The plastic cover of a robot link stands off the metal under it, and a screw pulled straight through would bend it in. A small cup fills the gap at each lower screw.

- Metal flank to the cover's outer face: 5.5 mm. The cover's wall is 2 mm thick, with an 8 mm hole.
- Threaded M3 hole in the metal, on the same axis. The cap screw's head, 5.5 mm across and 3 mm high, must sit below the cover's face.
- The cup stays in the cover when that is taken off, and is put in from its inside.
- The cover, with its cups, slides on sideways over the metal's edge.
- Visible from outside; indoors.
- Two per robot, 400 a year.

The screw's force should go from head to metal without passing through plastic. The cup does that: its foot stands on the link and the screw clamps its 2 mm floor.

It is turned from 6061, 5.5 mm high. The rim is 7.9 mm across, fits the 8 mm hole and ends flush outside. Behind the wall a 10 mm collar stops the cup from coming out through the hole and gives the adhesive a face, with 0.1 mm left for it.

A well 6.6 mm wide and 3.5 mm deep sinks the 3 mm head by half a millimetre.

The foot tapers at 45° from 10 to 6.8 mm. The feet just touch the metal on both sides, so as the cover slides on, this cone rides up the edge and springs the cover's flanks apart.

CAD program (CadQuery, mm):

```python
"""Lower cup. z runs outward along the screw from the link's middle: the metal's flank is at z = 22.5, the cover's outer face at z = 28."""

import cadquery as cq

CLEAR = {2: 2.4, 2.5: 2.9, 3: 3.4, 4: 4.5, 5: 5.5, 6: 6.6}
REAR_OUT = 22.5
COVER_WALL = 2
CUP, CUP_COLLAR, CUP_WELL, COVER_SCREW_SEAT = 8, 10, 6.6, 24.5  # cups, bonded into the link covers, sink their screws
REAR_COVER_HALF = (28, 31)

flank = REAR_COVER_HALF[0]
seat = COVER_SCREW_SEAT
link = REAR_OUT

r, rim, collar, under_wall = CUP / 2, CUP / 2 - 0.05, CUP_COLLAR / 2, flank - COVER_WALL - 0.1

result = (
    cq.Workplane("XZ")
    .polyline([
        (0, link),
        (r - 0.6, link),
        (collar, link + 1.6),
        (collar, under_wall),
        (rim, under_wall),
        (rim, flank),
        (0, flank),
    ])
    .close()
    .revolve(360, (0, 0), (0, 1))
    .faces(">Z")
    .workplane(origin=(0, 0, flank))
    .cboreHole(CLEAR[3], CUP_WELL, flank - seat)
)
```
